This part joins a microphone mount to its desk stand. The stand ends in a die-cast zinc boss, 23.5 mm across and 10.5 high; take its top face as datum.

Above the datum, a lock nut 5 mm thick runs on a 3/8-16 thread. The mount's own 3/8-16 thread starts 5.8 mm up and is open to 17.8 mm. It needs at least four turns. The user screws the mount on and off and jams the lock nut, which can twist your part with 3 N m and pull it upward with 1.3 kN. A push on the microphone bends it with 3 N m. It must not turn or lift in the boss over the product's life, indoors. We need 200,000 a year.

Steel suits a small thread that is used often. The stud is cold headed from C10C wire, its thread, knurl and groove are rolled, and it is zinc plated.

The thread stands 14 mm above the boss. That puts 8.2 mm into the mount, or five turns. Bending at the thread's root of 7.6 mm is 3,000 / 43 mm³ = 70 MPa.

The boss is cast round the lower end, so no joint can work loose. There the stud widens to a shank 12 mm across and 5.8 long. Its knurl resists the twist. A groove, 10.5 mm across at its floor and 1.5 wide, fills with zinc and resists the pull: 1.3 kN over π × 12 × 1.5 = 57 mm² is 23 MPa in shear. The shank starts 1.6 mm below the datum, with a plain neck above it, so its shoulder gives the casting die a face to seal on.

The model, in OpenSCAD:

```openscad
// Stud. 3/8-16 UNC stud, cast into the boss: the knurl on its shank holds it against twist, the groove against pull.
// The knurl is rolled on the shank but drawn plain here.

$fn = 96;

small_d = 9.525;  // 3/8-16 UNC
small_pitch = 1.588;
stud_l = 14;
stud_sunk = 1.6;
shank_d = 12;
shank_l = 5.8;
anchor_d = 10.5;  // the groove in the shank that the zinc fills
anchor_w = 1.5;
anchor_z = -5;
stud_blank_d = small_d - 0.65 * small_pitch;

r = small_d / 2;
s = shank_d / 2;
n = stud_blank_d / 2;
foot = -stud_sunk - shank_l;
anchor = [
    [s, anchor_z], [anchor_d / 2, anchor_z],
    [anchor_d / 2, anchor_z + anchor_w], [s, anchor_z + anchor_w]
];

rotate_extrude()
    polygon([
        [0, foot], [s - 0.4, foot], [s, foot + 0.7],
        each anchor,
        [s, -stud_sunk], [n, -stud_sunk], [n, -0.3], [r, 0],
        [r, stud_l - 1], [r - 1, stud_l], [0, stud_l]
    ]);
```
